Each arm of a folding drone is a 16 mm tube that swings sideways between two plates, 22 mm apart. This part catches the open arm and stops it. Take the tube's axis as datum, midway between the plates. The part stands on one side of the tube. Each plate is 1.5 mm thick and has two 2.7 mm holes for it, 50.7 mm out from the arm's pivot and 9.65 and 18.95 mm from the axis. Small blind holes can be added to the plates' inner faces.

Thrust of 30 N at the motor, 299.5 mm from the pivot, puts about 170 N upright on the part. Pushed sideways at the motor, the arm must hold at 8 N and give way by 15 N, without tools. Pivot friction supplies 0.4 N m of that. The tube may not rattle. It is used in sun and dust, and folded before and after each outing. Quantity: 8,000 a year.

Two jobs conflict here: 170 N upright wants a solid seat, while a hand-opened latch wants springs. So the holder is split along the tube. A 5 mm wide fork fills the gap between the plates and passes thrust straight into them. Beside it, past a 1.2 mm slit, two jaws 10.8 mm wide only latch.

Acetal springs well, and moulding suits 8,000 a year. It must be a carbon-black grade, as sun makes plain acetal brittle and a broken jaw would free the arm. The throat is 13.7 mm, so each jaw moves nearly 1.2 mm as the tube passes. Its outer edge falls away from the plate by 0.6 mm at the tube's axis and 1.5 at the tip, so the plate backs it just past that travel. The lips are drawn 0.2 mm into the tube and stop rattle.

At an estimated 5.5 N per mm the jaws give 59 N, 43 mm from the pivot. With friction that is 3.0 N m, or 10 N at the motor, still to be tested. Thread-forming screws hold the part, and pegs 0.7 mm high locate it. For them each plate needs two blind holes, 2.5 mm wide and 0.8 mm deep, 42.2 mm out from the pivot and as far from the axis as the screws. Pockets core out the thick places.

CAD program (CadQuery, mm):

```python
"""Snap holder. The origin is midway between its screws; the tube's axis runs along Z at x = 14.3, with +Z outward along the arm and Y upright."""

import math
import cadquery as cq

BOOM_D = 16
PILOT_D, PILOT_DEPTH, PILOT_MOUTH = 2, 7.5, 0.4  # for thread-forming screws
LEAD_IN, DRAFT = 0.3, 0.5
GAP = 22
MOUTH_X, HOLDER_SCREW_X = 14.3, 4.65
ARM_HOLDER_Z = (-13, 4)
LIP_ANGLE, LIP_R, LIP_GRIP = 27, 1, 0.2  # each lip is drawn free, into the tube; the throat is 13.7
JAW_L, JAW_HEEL, JAW_RELIEF = 6.2, 8, (0.6, 1.5)  # relief over the tube's axis and at the tip: the plate backs a jaw just past the throat
SCOOP_X, SCOOP_BACK, SCOOP_R = 3.2, 7.6, 2.2  # a scoop under the roots spreads the bending, to a strain of 2.3 % at most
FORK_Z, FORK_SLIT, FORK_SLIT_X, FORK_SLIT_Y = -1.6, 1.2, 7.4, 5  # FORK_Z: the middle of the slit between them
FORK_LAND, FORK_FLARE = 2.5, 0.8
PEG_Z = -8.5
PEG_D = 2.3
PEG_H = 0.7
HOLDER_BACK, NOTCH_X, NOTCH_D = 8, -2.5, 9
POCKET_Y, POCKET_L, POCKET_D, POCKET_FLOOR = 7.8, 3.8, 3.4, 2
CORES, CORE_D, CORE_FLOOR = [(3.4, 4.8), (-4.8, 7.8)], 2.5, 2.5  # round pockets, which stop that far short of the screws


def both_halves(half):
    """An outline that is symmetric about X, from its upper half."""
    return half + [(x, -y) for x, y in reversed(half)]


def rounded(points, radius):
    return cq.Sketch().polygon([*points, points[0]]).vertices().fillet(radius)


def jaw_edge(mouth_x):
    """The outer edge of a jaw, from its tip. It falls away from its plate, so that it has room to bend."""
    return [(mouth_x + JAW_L, GAP / 2 - JAW_RELIEF[1]), (mouth_x, GAP / 2 - JAW_RELIEF[0]), (mouth_x - JAW_HEEL, GAP / 2)]


def single_holder_edge():
    return jaw_edge(MOUTH_X) + [(-HOLDER_BACK, GAP / 2)]


def fork_edge():
    return [(MOUTH_X + JAW_L, GAP / 2), (-HOLDER_BACK, GAP / 2)]


def jaw_scoop():
    """The tube's circle once more, set back and cut off just before the seat."""
    return (
        cq.Sketch()
        .push([(-SCOOP_X, 0)])
        .circle(BOOM_D / 2)
        .reset()
        .push([(-SCOOP_BACK / 2, 0)])
        .rect(SCOOP_BACK, GAP, mode="i")
        .reset()
        .vertices("<X")
        .fillet(SCOOP_R)
    )


def snap_mouth(depth):
    """The opening between two jaws. It widens away from the parting."""
    r, angle = BOOM_D / 2, math.radians(LIP_ANGLE)
    slope = math.tan(angle)
    nose = r - LIP_GRIP + LIP_R
    crest_x, crest_y = nose * math.sin(angle), nose * math.cos(angle) - LIP_R * math.hypot(1, slope)
    at_tube = cq.Workplane("XY", origin=(MOUTH_X, 0, 0))
    mouth = (
        at_tube.moveTo(JAW_L + 0.5, -r)
        .lineTo(JAW_L + 0.5, r)
        .lineTo(0, r)
        .threePointArc((-r, 0), (0, -r))
        .close()
        .extrude(depth, taper=-DRAFT)
    )
    for s in (1, -1):
        lip = [(crest_x - r, s * (crest_y + r * slope)), (crest_x, s * crest_y), (crest_x + r, s * (crest_y + r * slope))]
        mouth = mouth.cut(
            cq.Workplane("XY", origin=(MOUTH_X, 0, 0)).placeSketch(rounded(lip[::s], LIP_R)).extrude(depth, taper=DRAFT)
        )
    scoop = cq.Workplane("XY", origin=(MOUTH_X, 0, 0)).placeSketch(jaw_scoop()).extrude(depth, taper=-DRAFT)
    return mouth.union(scoop)


def fork_mouth(depth):
    r = BOOM_D / 2
    return (
        cq.Workplane("XY", origin=(MOUTH_X, 0, 0))
        .moveTo(0, -r)
        .lineTo(FORK_LAND, -r)
        .lineTo(JAW_L + 0.5, -r - FORK_FLARE)
        .lineTo(JAW_L + 0.5, r + FORK_FLARE)
        .lineTo(FORK_LAND, r)
        .lineTo(0, r)
        .threePointArc((-r, 0), (0, -r))
        .close()
        .extrude(depth, taper=-DRAFT)
    )


def back_notch(depth):
    return (
        cq.Workplane("XY", origin=(NOTCH_X - HOLDER_BACK / 2, 0, 0))
        .slot2D(HOLDER_BACK + NOTCH_D, NOTCH_D)
        .extrude(depth, taper=-DRAFT)
    )


def holder(edge, openings, depth):
    """A moulded block between two plates, from its parting at z = 0, with tubes along Z. Its seats are square; its ends and openings have draft."""
    tip, back = edge[0][0], edge[-1][0]
    ends = cq.Workplane("XY", origin=((tip + back) / 2, 0, 0)).rect(tip - back, 2 * GAP).extrude(depth, taper=DRAFT)
    block = cq.Workplane("XY").polyline(both_halves(edge)).close().extrude(depth).intersect(ends)
    for opening in openings:
        block = block.cut(opening)
    return block


def pockets(spots, length, width, depth, floor=POCKET_FLOOR):
    """Blind pockets that core out the thick places of a holder."""
    return (
        cq.Workplane("XY", origin=(0, 0, depth))
        .pushPoints(spots)
        .slot2D(length, width)
        .extrude(floor - depth, taper=1)
    )


def round_cores(face):
    """More pockets, from the face of a single holder at z = face toward its screws."""
    return (
        cq.Workplane("XY", origin=(0, 0, face))
        .pushPoints(both_halves(CORES))
        .circle(CORE_D / 2)
        .extrude(math.copysign(CORE_FLOOR, face) - face, taper=1)
    )


def single_holder(edge, mouth, depth, floor=POCKET_FLOOR):
    return holder(edge, [mouth, back_notch(depth)], depth).cut(
        pockets([(0, POCKET_Y), (0, -POCKET_Y)], POCKET_L, POCKET_D, depth, floor)
    )


def seat(side, z=0):
    """A workplane on one of the two seats of a holder, facing its plate."""
    return cq.Workplane(cq.Plane(origin=(0, side * GAP / 2, z), xDir=(1, 0, 0), normal=(0, side, 0)))


def fork_slit(side):
    """The slit that parts one jaw from the fork beside it."""
    plane = cq.Plane(origin=(FORK_SLIT_X + MOUTH_X / 2, side * FORK_SLIT_Y, FORK_Z), xDir=(1, 0, 0), normal=(0, side, 0))
    return cq.Workplane(plane).slot2D(MOUTH_X, FORK_SLIT).extrude(GAP, taper=-DRAFT)


inner, outer = ARM_HOLDER_Z
fork = single_holder(fork_edge(), fork_mouth(outer - FORK_Z), outer - FORK_Z, POCKET_FLOOR / 2)
snap = single_holder(single_holder_edge(), snap_mouth(FORK_Z - inner), FORK_Z - inner, POCKET_FLOOR / 2)
piece = fork.union(snap.rotate((0, 0, 0), (1, 0, 0), 180)).translate((0, 0, FORK_Z))
piece = piece.cut(fork_slit(1)).cut(fork_slit(-1)).cut(round_cores(inner))

screws = [(HOLDER_SCREW_X, 0), (-HOLDER_SCREW_X, 0)]
for side in (1, -1):
    piece = (
        piece.copyWorkplane(seat(side))
        .pushPoints(screws)
        .cskHole(PILOT_D, PILOT_D + 2 * PILOT_MOUTH, 90, PILOT_DEPTH)
    )
    piece = piece.union(seat(side, PEG_Z).pushPoints(screws).circle(PEG_D / 2).extrude(PEG_H))

result = piece.edges(">Y or <Y").chamfer(LEAD_IN)
```
